This piece joins a robot's turret to the reducer that turns it. Heights are from the reducer's back face, upwards, on the turning axis.

- Reducer below: Ø142, twelve M5 screws coming up on Ø132. Its fast hollow shaft, Ø50, stands 3 mm proud.
- Turret above: face at 21, bore Ø146, eight M8 threads on Ø166, a 6 mm dowel at radius 83, midway between two of the threads and opposite the hex key's hole.
- Lip seal in the base: bore 190 mm, heights 8 to 14, running on this piece at up to 237°/s.
- Cable sleeve: Ø34 through the middle, flange held from above by four M3 screws on Ø46.
- Stop pin: 12 × 30 mm at radius 85, reaching down to −14. A fixed pin passes beneath at −4. Where the two meet, at the end of the turret's travel, they press on each other with up to 14 kN.
- At radius 85, 90° clockwise from the stop pin seen from above, a hex key passes through to screws below.
- Peak torque 395 N m.
- Build 500 yearly; keep it light.

All the main interfaces are round and share one axis, so the plate is turned from 6061-T6 and then drilled from both sides.

A recess 3 mm deep centres the Ø142 reducer, and a spigot 4 mm high enters the turret's Ø146 bore. The rim between them is 24 mm high and serves as the seal's track. Bare aluminium would wear under the lip, so the rim is hard anodised 50 µm thick; fits and threads are masked.

Twelve M5 screws at about 10 kN hold 12 × 10 kN × 0.15 × 0.066 m = 1,190 N m by friction, three times the peak torque. The M8 heads sit in 9 mm deep counterbores, because the fixed pin passes 1 mm below the plate on nearly the same radius.

A dish of Ø116 takes out weight in the middle and leaves a 9 mm floor. Over the fast shaft the floor is relieved to 5 mm, which clears the shaft's end by 1 mm. The stop pin's hole is 20 mm deep, and a 10.5 mm hole lets the key through. The pin sits 19 mm deep and is hit about 6.5 mm below the plate, 16 mm from the middle of its seat. At 14 kN it presses on the hole's mouth with 14,000 / (12 × 19) + 6 × 14,000 × 16 / (12 × 19²) = 372 MPa. 6061-T6 yields in bearing at about 386 MPa, so the hole holds, with little to spare.

The model, in FreeCAD:

```python
"""Output plate. Heights are from the robot's floor: the reducer's back face lies at z = 300.

J1 is the turret's axis. What concerns J2, J3, tubes and hatch belongs to the turret's own holes, from which this plate takes only the diameter of the key's hole.
"""

import math
import FreeCAD as App
import Part
from FreeCAD import Vector

LEAD = 0.5
WIDE_FIT = 0.12
PRESS_FIT = 0.04
M6_OVER = 0.01
PITCH = {3: 0.5, 4: 0.7, 5: 0.8, 6: 1.0, 8: 1.25, 10: 1.5, 12: 1.5, 22: 1.5, 25: 1.5}
CLEARANCE = {3: 3.4, 4: 4.5, 5: 5.5, 6: 6.6, 8: 9, 10: 11}
PILOT = 4  # height of the spigot
DOWELS, DOWEL_PROUD = {3: 8, 4: 10, 5: 10, 6: 14}, 3  # lengths; a dowel finds its hole after the pilot has entered
HOLLOW_32 = dict(d=142, pcd=132, bolts=12, shaft=50)  # J1
TAIL = 3  # a hollow input shaft stands out of the reducer's back
J1_SEAL = (190, 200, 6)
J1_BACK = 300  # back of the J1 reducer
STOP_RADIUS = 85
STOP_PIN = (12, 30)
STOP_SUNK = 19
DISC_UNDER = 321
OUTPUT_PLATE, OUTPUT_UNDER, OUTPUT_PCD, OUTPUT_SPIGOT, OUTPUT_DISH, OUTPUT_FLOOR = J1_SEAL[0], 297, 166, 146, 116, 309
J1_SLEEVE = dict(d=34, pcd=46)
GREASE_PLUG = (12, 8)
WAYS = {"+Z": Vector(0, 0, 1), "-Z": Vector(0, 0, -1)}


def polar(radius, angle):
    return radius * math.cos(math.radians(angle)), radius * math.sin(math.radians(angle))


def bolt_circle(pcd, count):
    return [polar(pcd / 2, 180 / count + 360 * k / count) for k in range(count)]


def holes(way, level, points, d, depth):
    return [Part.makeCylinder(d / 2, depth, Vector(x, y, level), WAYS[way] * -1) for x, y in points]


def clear(way, level, points, size, depth):
    return holes(way, level, points, CLEARANCE[size], depth)


def tapped(way, level, points, size, depth):
    """Threaded to depth, and drilled three pitches further."""
    return holes(way, level, points, size, depth) + holes(way, level, points, size - PITCH[size], depth + 3 * PITCH[size])


OUTPUT_BOLTS, OUTPUT_DOWEL, RESET_HOLE = bolt_circle(OUTPUT_PCD, 8), [(0, OUTPUT_PCD / 2)], [(0, -STOP_RADIUS)]


def chamfered(points):
    """Points (radius, z) of a half section whose corners may be (radius, z, chamfer)."""
    found = []
    for k, point in enumerate(points):
        here = Vector(point[0], 0, point[1])
        if len(point) > 2:
            for n in (k - 1, (k + 1) % len(points)):
                way = Vector(points[n][0], 0, points[n][1]) - here
                way.normalize()
                found.append(here + way * point[2])
        else:
            found.append(here)
    return found


def spigot(d):
    """Radius of a turned spigot that slips into a milled seat of d."""
    return (d - WIDE_FIT) / 2


OUTPUT_SECTION = chamfered([
    (J1_SLEEVE["d"] / 2, J1_BACK + TAIL + 1), (HOLLOW_32["shaft"] / 2 + 3, J1_BACK + TAIL + 1),
    (HOLLOW_32["shaft"] / 2 + 3, J1_BACK), (HOLLOW_32["d"] / 2, J1_BACK), (HOLLOW_32["d"] / 2, OUTPUT_UNDER, LEAD),
    (spigot(OUTPUT_PLATE), OUTPUT_UNDER, 1), (spigot(OUTPUT_PLATE), DISC_UNDER, LEAD),
    (spigot(OUTPUT_SPIGOT), DISC_UNDER), (spigot(OUTPUT_SPIGOT), DISC_UNDER + PILOT, LEAD),
    (OUTPUT_DISH / 2, DISC_UNDER + PILOT, 2), (OUTPUT_DISH / 2, OUTPUT_FLOOR), (J1_SLEEVE["d"] / 2, OUTPUT_FLOOR, LEAD)])
OUTPUT_SINK = 9
OUTPUT_HOLES = dict(
    reducer=tapped("-Z", J1_BACK, bolt_circle(HOLLOW_32["pcd"], HOLLOW_32["bolts"]), 5, 11.5),
    turret=clear("-Z", OUTPUT_UNDER, OUTPUT_BOLTS, 8, DISC_UNDER - OUTPUT_UNDER),
    heads=holes("-Z", OUTPUT_UNDER, OUTPUT_BOLTS, 15, OUTPUT_SINK),
    stop=holes("-Z", OUTPUT_UNDER, [(STOP_RADIUS, 0)], round(STOP_PIN[0] + M6_OVER - PRESS_FIT, 2), STOP_SUNK + 1),
    reset=holes("-Z", OUTPUT_UNDER, RESET_HOLE, GREASE_PLUG[0] - PITCH[GREASE_PLUG[0]], DISC_UNDER - OUTPUT_UNDER),
    dowel=holes("+Z", DISC_UNDER, OUTPUT_DOWEL, 6, DOWELS[6] - DOWEL_PROUD + 1),
    sleeve=tapped("+Z", OUTPUT_FLOOR, bolt_circle(J1_SLEEVE["pcd"], 4), 3, 6))

profile = Part.Face(Part.makePolygon(OUTPUT_SECTION + OUTPUT_SECTION[:1]))
plate = profile.revolve(Vector(0, 0, 0), Vector(0, 0, 1), 360)
for pattern in OUTPUT_HOLES.values():
    plate = plate.cut(pattern)

result = plate.removeSplitter()
Part.show(result)
```
